- Joins six winding terminals to a six-way connector inside a stepper motor's rear end; up to 2 A a way.
- Datum: the shaft's axis, with the connector toward -x.
- Terminals: round brass pins, 1 mm, at radius 24 mm and ±22.5°, ±67.5° and ±112.5°, held in plastic that ends 2.1 mm above the board.
- Connector: 0.64 mm square posts in a row at x = -25.7 mm, 2.5 mm pitch.
- Wiring: the posts from y = -6.25 mm to y = 6.25 mm join the terminals at -67.5°, -112.5°, -22.5°, 67.5°, 22.5° and 112.5°, in this order.
- Fixing: 1.3 mm studs at radius 24 mm, 155.5° and 204.5°, headed over a thickness of 1 mm.
- A cover below has 1.3 mm pegs at x = -29.8 mm, y = ±6 mm.
- Room: an octagon 49.2 mm across flats, round a 32.8 mm hub with a flat at x = -16.1 mm. Toward -x a channel 17.8 mm wide runs out to x = -32.4 mm.
- An 80 N knock on the connector mustn't rest on the terminals' solder joints.
- Yearly need: 200,000.

The terminals lie round a hub and the connector outside them, so the board is an eight-sided ring with a tongue. It is 1 mm FR4 with 35 µm copper on both sides, drilled, plated, etched and routed. Bare FR4 would join nothing, so tracks at least 1 mm wide for the 2 A run from the posts to the terminals. Those from the posts at y = -3.75 mm and y = 1.25 mm lie on the underside and the other four on top, because on one side some would cross. All copper keeps 0.5 mm from the board's edges, since hub and housing are metal. The model leaves the copper out. The holes for posts and terminals are plated, and have the sizes below after plating. The ring is 48.6 mm across flats with a 34 mm bore, which leaves about 0.3 mm to the housing and about 0.6 mm to the hub.

The tongue is 17 mm wide and ends at x = -32.2 mm. At its other end it fills part of the bore, up to x = -16.2 mm. That leaves 0.1 mm to the hub's flat. Left open, it wouldn't close under a knock on the connector, because the soldered terminals are too stiff. The six would share the 80 N, 13.3 N each. Even reckoned over 4 mm, to allow for the give of the plastic, that bends a pin by only 13.3 × 4³ / (12 × 100,000 × 0.049) = 0.014 mm. The 80 N would rest on the solder joints. So a bead of thick epoxy fills the 0.1 mm. It is laid at the foot of the hub's flat just before the housing closes, since the hub would wipe it off the tongue's edge toward the rotor, and it cures before anything is plugged in. Over the flat's 6 mm² it bears about 13 MPa and gives by 80 × 0.1 / (3,000 × 6) = 0.0004 mm. The FR4 between the posts and the flat, about 10 mm wide on average, gives more: 80 × 9.5 / (20,000 × 10) = 0.0038 mm. Together that is 0.0042 mm, against 0.014 mm if the terminals bore the knock alone. So they take about 80 × 0.0042 / (0.0042 + 0.014) = 18 N, 3 N each, and the hub bears the other 62 N.

The connector's posts measure 0.905 mm over their corners and get 0.95 mm holes. The terminals get 1.3 mm, because all six have to line up at once. Studs and pegs have 1.5 mm holes.

The model, in FreeCAD:

```python
"""Terminal board."""

import FreeCAD as App
import Part
from FreeCAD import Vector
from math import cos, radians, sin, sqrt

POLES = 8
HALF_POLE = 180 / POLES
LEDGE_X = -33.3
STOP_X = -16.1
STOP_GAP = 0.1  # filled with epoxy as the housing closes
BOSS_AT = 24.0
BOARD_POSTS = (155.5, 204.5)
PHASES = {"A": (90, 180, 270, 360), "B": (315, 405, 495, 585)}
TERMINALS = {phase + name: (poles[end] + way * HALF_POLE, poles[end]) for phase, poles in PHASES.items()  # each pin's angle, and its pole
             for name, end, way in (("1", 0, -1), ("_COM", -1, 1), ("2", 0, 1))}
BOARD_T = 1.0  # FR4 with copper tracks on both sides, which aren't drawn
BOARD_OUT = 24.3
BOARD_BORE = 34.0
TONGUE_W, TONGUE_X, PIN_HOLE, TERMINAL_HOLE, STUD_HOLE = 17.0, -32.2, 0.95, 1.3, 1.5  # pin and terminal holes are plated; these are their sizes after it
CRADLE_PEG_X = -29.8
CRADLE_PEG_Y = 6.0
WAYS = 6
XH_PITCH = 2.5
XH_ROW = 7.6
XH_Y = [(k - (WAYS - 1) / 2) * XH_PITCH for k in range(WAYS)]


def polar(r, degrees):
    return Vector(r * cos(radians(degrees)), r * sin(radians(degrees)), 0)


TERMINAL_PINS = [polar(BOSS_AT, angle) for angle, _ in TERMINALS.values()]
POSTS = [polar(BOSS_AT, angle) for angle in BOARD_POSTS]


def upright_edges(shape):
    return [e for e in shape.Edges if e.BoundBox.ZLength > BOARD_T / 2]


def octagon(apothem, radius):
    corners = [polar(apothem / cos(radians(HALF_POLE)), (2 * k + 1) * HALF_POLE) for k in range(POLES)]
    prism = Part.Face(Part.makePolygon(corners + corners[:1])).extrude(Vector(0, 0, BOARD_T))
    return prism.makeFillet(radius, upright_edges(prism))


def bore_opening():
    r = BOARD_BORE / 2
    x = STOP_X - STOP_GAP
    y = sqrt(r**2 - x**2)
    low, high = Vector(x, -y, 0), Vector(x, y, 0)
    outline = Part.Wire([Part.Arc(low, Vector(r, 0, 0), high).toShape(),
                         Part.LineSegment(high, low).toShape()])
    opening = Part.Face(outline).extrude(Vector(0, 0, BOARD_T))
    return opening.makeFillet(2, upright_edges(opening))


def board_blank():
    # The tongue carries the header; its heel stands in the bore, before the stop on the hub
    tongue = Part.makeBox(STOP_X - STOP_GAP - TONGUE_X, TONGUE_W, BOARD_T, Vector(TONGUE_X, -TONGUE_W / 2, 0))
    blank = octagon(BOARD_OUT, 2).fuse(tongue).removeSplitter()
    blank = blank.makeFillet(0.5, [e for e in upright_edges(blank)
                                   if abs(abs(e.CenterOfMass.y) - TONGUE_W / 2) < 0.01])
    return blank.cut(bore_opening())


def board_fixing_holes():
    return POSTS + [Vector(CRADLE_PEG_X, s * CRADLE_PEG_Y, 0) for s in (-1, 1)]


holes = [Part.makeCylinder(PIN_HOLE / 2, BOARD_T, Vector(LEDGE_X + XH_ROW, y, 0)) for y in XH_Y]
holes += [Part.makeCylinder(TERMINAL_HOLE / 2, BOARD_T, p) for p in TERMINAL_PINS]
holes += [Part.makeCylinder(STUD_HOLE / 2, BOARD_T, p) for p in board_fixing_holes()]

result = board_blank().cut(holes)
Part.show(result)
```
